Two short axles carry a hand plate and the cradle that drives it, 1,200 axles a year. Measured outward from the outer face of a ball bearing's inner ring, the ring is 5 mm wide inward, with an 8 mm bore and a 10.1 mm outside diameter, and its seals begin right beside it. A plastic bush of 12 mm bore runs on the axle from 0.9 to 6.9 mm, and a steel disc 4.76 mm thick, with a reamed 8 mm hole, starts at 7.4 mm and must be held fast. The bearing carries up to 123 N with slow swinging and the bush up to 360 N, and an M5 screw clamps each end; units are wiped with disinfectant.

Three diameters in a row serve the three neighbours, so the axle is turned from bar. Stainless 303 cuts freely and needs no coating on running faces.

- The bearing's end is 7.99 mm, a slip fit. At 4.8 mm it is shorter than the ring, so the screw clamps the ring and not the axle.
- The shoulder there is only 10 mm across and then widens at 45 degrees, so it touches the inner ring and clears the seals.
- The 11.97 mm journal runs in the bush at 360 N / (12 x 6 mm) = 5.0 N/mm2.
- The disc's end is 8.02 mm, for a press fit, and 4.5 mm long, so its screw draws the disc against the 7.4 mm shoulder.

One M5 thread runs right through and serves both screws. It leaves a 1.5 mm wall in the 8 mm ends. With both loads pulling the same way, bending at the disc is (360 N x 3.5 mm + 123 N x 9.9 mm) / 42.6 mm3 = 58 N/mm2.

The part in CadQuery (millimetres):

```python
"""Pivot pin. A stub axle. The shoulder for the bearing lies on z = 0, and the end for the outer disc points up."""

import cadquery as cq

CHEEK_T = 3.04
BOX_W = 128
BEARING_W = 5
BEARING_FLANGE_T = 1.1
PIN_D, PIN_SHOULDER = 11.97, 10  # runs in the bush; its shoulder meets the bearing's inner ring only
PIN_INNER_D, PIN_INNER_L = 7.99, 4.8  # slips into the bearing
PIN_OUTER_D = 8.02
PIN_OUTER_L = 4.5
PIN_THREAD = 5
PIN_CHAMFER = 0.4
DISC_GAP, DISC_PITCH = 2, 6.3  # from the cheek, and from disc to disc
INDEX_DISC_Y = BOX_W / 2 + DISC_GAP  # inner face
OUTER_DISC_Y = INDEX_DISC_Y + DISC_PITCH
BEARING_Y = BOX_W / 2 - CHEEK_T
PIN_Y = BEARING_Y - BEARING_FLANGE_T + BEARING_W  # its inner shoulder
PIN_L = OUTER_DISC_Y - PIN_Y  # between its shoulders

inner, journal, outer, c = PIN_INNER_D / 2, PIN_D / 2, PIN_OUTER_D / 2, PIN_CHAMFER
low, top = -PIN_INNER_L, PIN_L + PIN_OUTER_L
pin = (
    cq.Workplane("XZ")
    .polyline([(0, low), (inner - c, low), (inner, low + c), (inner, 0), (PIN_SHOULDER / 2, 0), (journal, journal - PIN_SHOULDER / 2),
               (journal, PIN_L - c), (journal - c, PIN_L), (outer, PIN_L), (outer, top - c), (outer - c, top), (0, top)])
    .close()
    .revolve(360, (0, 0, 0), (0, 1, 0))
    .faces(">Z").workplane(origin=(0, 0, 0))
    .hole(PIN_THREAD)
)

result = pin
```
